The cover closes in a small computer and its add-on board, which hang under a robot's deck. Depths run down from the deck; x and y start at the middle of a 106 × 58 mm mounting plate that the cover surrounds.

The add-on board's lower face is at depth 22.2 mm. It has four M2.5 threaded standoffs behind it, at x = −31.5 and 26.5, y = ±24.5, and these are the only fixing points. The tallest component reaches 30.7 mm.

Openings are needed for network and USB sockets across the +x end, 51 mm wide and down to 25.6 mm; for an 11 × 6 mm power plug on the −y side, at x = −23.8 and depth 11.2; and for a 3 mm lead at the −x end, at y = 8 and depth 25.7. A tray's edge lies at y = 35.

The computer gives off 6 W. Hirers open the cover often. We make 500 robots a year.

With its only fixings deep inside, the cover needs four wells. Each drops from the outer face to a 2 mm land on the add-on board, so a short M2.5 × 8 screw reaches the standoff behind it. The wells are 5.4 mm wide at the land, enough for the screw head, and short webs tie them to the side walls.

It is moulded in ABS, tough enough for frequent opening. At 500 a year the tool must be plain: the three side openings run up to the rim and the walls have 2° of draft, so the tool opens straight without slides.

Outside, the cover is 112 × 64 mm and 32.5 mm deep, with 2 mm walls. It clears the plate by 1 mm all round and the tallest component by about 0.3 mm. The rim stops 0.5 mm short of the deck, so the screws clamp on the board and not on the rim.

Seven slots of 2.4 × 30 mm let air in from below, and it can leave by the side openings.

CAD program (CadQuery, mm):

```python
"""Computer cover. Origin on its rim."""

import math
import cadquery as cq

WALL = 2
DRAFT = 2
SHUT_OFF = 4
CASE, CASE_H, CASE_GAP, CASE_ROUND = (112, 64), 33, 0.5, (2.5, 0.8)
TRAY_T = 3.04
PI_T = 1.6
PI_X = 7.5
PI_HOLES = (58, 49)
PI_HOLE_X = -2.5
LOW_POST, HIGH_POST = 5, 11
PI_Z = TRAY_T + LOW_POST
HAT_Z = PI_Z + PI_T + HIGH_POST
HAT_TOP = HAT_Z + PI_T
POWER_JACK_X, HAT_TERMINAL_Y = PI_X - 31.3, 8


def polar(r, angle):
    return r * math.cos(math.radians(angle)), r * math.sin(math.radians(angle))


def corners(size):
    return [(sx * size[0] / 2, sy * size[1] / 2) for sx, sy in ((1, 1), (-1, 1), (-1, -1), (1, -1))]


def drafted(size, corner, z0, z1, draft=DRAFT, at=(0, 0)):
    """A block with round corners that has this size at z0 and narrows toward z1."""
    lean = abs(z1 - z0) * math.tan(math.radians(draft))
    sections = [
        cq.Sketch()
        .rect(size[0] - 2 * less, size[1] - 2 * less)
        .vertices()
        .fillet(corner - less)
        .moved(cq.Location(cq.Vector(*at, z)))
        for z, less in ((z0, 0), (z1, lean))
    ]
    return cq.Workplane("XY").placeSketch(*sections).loft()


def doorway(place, width, height, depth=8):
    """A notch in a moulded wall that faces +x, open toward the rim; place lies on the rim, 1 mm inside the wall's face."""
    lean = height * math.tan(math.radians(SHUT_OFF))
    notch = (
        cq.Workplane("YZ")
        .polyline([(-width / 2 - lean, 0), (width / 2 + lean, 0), (width / 2, height), (-width / 2, height)])
        .close()
        .extrude(depth / 2, both=True)
    )
    return cq.Workplane(obj=notch.val().moved(place))


def wall(size, facing, along):
    """A place on the rim of a cover, in the wall that faces this way."""
    x, y = polar(1, facing)
    spot = cq.Vector((size[0] / 2 - 1) * x + along * abs(y), (size[1] / 2 - 1) * y + along * abs(x), 0)
    return cq.Location(spot, cq.Vector(0, 0, 1), facing)


def hood(size, height, corner, edge, less=0.0):
    """The outside of a moulded cover, or with less = its wall the room in it."""
    return (
        drafted((size[0] - 2 * less, size[1] - 2 * less), max(corner - less, 2), 0, height - less)
        .faces(">Z")
        .edges()
        .fillet(max(edge - less, 0.6))
    )


PI_POSTS = [(PI_HOLE_X + x, y) for x, y in corners(PI_HOLES)]
CASE_DEPTH = CASE_H - CASE_GAP
WELL_Z, PORTS_Z = HAT_TOP - CASE_GAP, PI_Z + PI_T - CASE_GAP
CASE_DOORS = [(wall(CASE, 0, 0), 51, PORTS_Z + 16.5), (wall(CASE, 270, POWER_JACK_X), 12, PORTS_Z + 5.5, 5), (wall(CASE, 180, HAT_TERMINAL_Y), 7, WELL_Z + 6.5)]  # network and USB, power, CAN


def case_outside():
    """What the cavity forms: the hood, four screw wells and the vents."""
    part = hood(CASE, CASE_DEPTH, *CASE_ROUND)
    for x, y in PI_POSTS:
        part = part.cut(cq.Solid.makeCone(1.4, 1.5, WALL, cq.Vector(x, y, WELL_Z)))
        part = part.cut(cq.Solid.makeCone(2.7, 2.9, CASE_DEPTH - WELL_Z - WALL, cq.Vector(x, y, WELL_Z + WALL)))
    for k in range(-3, 4):
        part = part.cut(drafted((2.4, 30), 1, CASE_DEPTH, CASE_DEPTH - WALL, at=(PI_HOLE_X + 6 * k, 0)))
    return part


room = hood(CASE, CASE_DEPTH, *CASE_ROUND, WALL)
for x, y in PI_POSTS:
    room = room.cut(cq.Solid.makeCone(4.2, 4.5, CASE_DEPTH - WELL_Z, cq.Vector(x, y, WELL_Z)))
for x, y in PI_POSTS:
    room = room.cut(drafted((5, 6), 1, CASE_DEPTH, WELL_Z, 1, (x, y + math.copysign(4, y))))

part = case_outside().cut(room)
for door in CASE_DOORS:
    part = part.cut(doorway(*door))

result = part
```
